On the back of a foam toy quadcopter, a hatch over the electronics has to be closed. The same piece holds the foam body down on the chassis inside it.

Datum: x 0 in the body's middle plane, y 0 on the line of the two wing rotors, z 0 at 7.5 above the ground; y aft, z up, in mm.

- The outside continues the spine. Its section has corners (x, z) at (0, 43.7), (9.7, 42.3), (12.8, 40.9), (14.4, 40.9), (16, 41.3) and (18.4, 39.9), the crest rounded at 40.
- Opening in the foam: x ±18.15, y −34.15 to 28.65, with a ledge 0.5 below the outer surface.
- Four chassis posts end at z 35.2, at (±14, −30) and (±14, 25). Each has a 1.4 bore, 5.2 deep. Holes of 5.2 through the foam lead to them.
- Plugs on the circuit board rise to z 35.8 and their leads to 38.7, but the space round (0, −6) is free above z 32.
- The foam must be gripped but not crushed, and the owner must be able to open the hatch.
- 200,000 a year.

The ledge sits 0.5 mm below the surface, so a 0.7 mm skin presses the foam by 0.2 mm when it lies flush. Something has to stop the screws from pulling further. Four bosses, about 5 mm across, reach down to z 35.2 and land on the chassis posts.

Each boss has a 3.45 mm well that hides the head of a 1.7 × 5 thread-forming screw. One millimetre of floor remains under the head, which leaves 4 mm of thread in the post. Screws let the owner reopen the hatch.

I injection mould it in PP, which is light and tough enough for a skin this thin. The outline is 36 × 62.5 mm, 0.15 mm clear of the foam all round. The gate goes on a 1.3 mm stub under the skin at (0, −6), so the outside stays clean. The stub ends at z 35.2, above the free space's lower limit.

CAD program (CadQuery, mm):

```python
"""Cover."""

import cadquery as cq

DRAFT = 0.7
SPINE = [(0, 43.7), (9.7, 42.3), (12.8, 40.9), (14.4, 40.9), (16, 41.3), (18.4, 39.9), (20, 39), (25, 36.4), (25, 32)]  # x, z
SPINE_Y = (-52, 44)
STUB_D = 1.3
COVER_STUB = (0, -6)
BIG = 1.7
COVER = (18, -34, 28.5)
COVER_SCREWS = [(14, -30), (14, 25)]
COVER_T, BOSS_D, POST_TOP = 0.7, 5.2, 35.2
SIDES = (1, -1)


def twins(spots):
    return [(side * x, y) for x, y in spots for side in SIDES]


spine = (
    cq.Workplane("XZ", origin=(0, SPINE_Y[1], 0))
    .polyline(SPINE + [(-x, z) for x, z in reversed(SPINE[1:])])
    .close()
    .extrude(SPINE_Y[1] - SPINE_Y[0])
    .edges("|Y")
    .edges(">Z")
    .fillet(40)
    .edges("|Y")
    .edges(cq.selectors.BoxSelector((15.9, -10, 41.2), (16.1, 10, 41.4))
           + cq.selectors.BoxSelector((-16.1, -10, 41.2), (-15.9, 10, 41.4)))
    .fillet(2)
)

outline = (
    cq.Workplane("XY", origin=(0, COVER[1], 36))
    .box(2 * COVER[0], COVER[2] - COVER[1], 10, centered=(True, False, False))
    .edges("|Z")
    .fillet(2.5)
)

bosses = (
    cq.Workplane("XY", origin=(0, 0, 42))
    .pushPoints(twins(COVER_SCREWS))
    .circle(BOSS_D / 2)
    .extrude(POST_TOP - 42, taper=DRAFT)
)
stub = (
    cq.Workplane("XY", origin=(0, 0, POST_TOP))
    .center(*COVER_STUB)
    .circle(STUB_D / 2)
    .extrude(45 - POST_TOP, taper=-1)
)
bosses = bosses.union(stub).intersect(spine.translate((0, 0, -COVER_T / 2)))

heads = (
    cq.Workplane("XY", origin=(0, 0, POST_TOP + 1))
    .pushPoints(twins(COVER_SCREWS))
    .circle(3.45 / 2)
    .extrude(45 - POST_TOP - 1, taper=-DRAFT)
)
holes = (
    cq.Workplane("XY", origin=(0, 0, POST_TOP))
    .pushPoints(twins(COVER_SCREWS))
    .circle((BIG + 0.2) / 2)
    .extrude(45 - POST_TOP)
)

result = (
    spine.intersect(outline)
    .cut(spine.translate((0, 0, -COVER_T)))
    .union(bosses)
    .cut(heads)
    .cut(holes)
)
```
